On a ring-wound transformer coil, the first and last turns meet in the middle of one long limb. They must be held down there, and both leads anchored, before anyone bends the leads to solder them.

Take the middle of that limb as datum. The wound limb measures about 14 x 27 mm in section and bows slightly outward. The leads, 1.3 mm enamelled wire, leave it at 22 mm to either side. Terminals end 6.6 mm outside the limb's face. Inside the ring, the nearest locating buttress starts 44 mm from the datum. The coil is varnished afterwards and runs at about 70 °C. One is needed per coil, 20,000 a year.

Crepe paper tape suits the place: it stretches over the bowed limb, grips the uneven turns and soaks up the varnish that follows. It is lapped round the limb by hand or shuttle, since the ring is closed.

The band is 41 mm long. That fills the space between the leads and leaves under 1 mm to each wire, so the leads are held right beside the point where they bend away. It is 0.5 mm thick, which keeps about 6 mm free in front of the terminals for the leads' bow. Inside the ring it ends well short of the buttresses, so it doesn't disturb the coil's centring.

CAD program (OpenSCAD, mm):

```openscad
// End tape. The paper between the terminals lies over the first and last turns, and anchors both leads
// y = 0 and z = 0 are the limb's middle, but x = 0 is the steel's inner face there, with x pointing out to the terminals

$fn = 96;

LONG_BOW_R = 540;
CORE_BUILD = 9;
CORE_H = 22;
WRAP_T = 1;  // crepe paper
LAYER_T = 1.4;
OVER_WIRE = WRAP_T + LAYER_T;  // from the steel to the coil's outside
TAPE_L = 41;  // crepe paper, between the leads
TAPE_T = 0.5;
TAPE_BOW = TAPE_L * TAPE_L / (8 * LONG_BOW_R);
outer = OVER_WIRE + TAPE_T;
inner = OVER_WIRE;
wide = TAPE_L;
bow = TAPE_BOW;

// The core's section with its bow, grown by r with round corners
module around_core(r) {
    offset(r = r)
        square([CORE_BUILD + bow, CORE_H], center = true);
}

module loop() {
    translate([(CORE_BUILD - bow) / 2, 0, 0])
        rotate([90, 0, 0])
            linear_extrude(height = wide, center = true)
                difference() {
                    around_core(outer);
                    around_core(inner);
                }
}

loop();
```
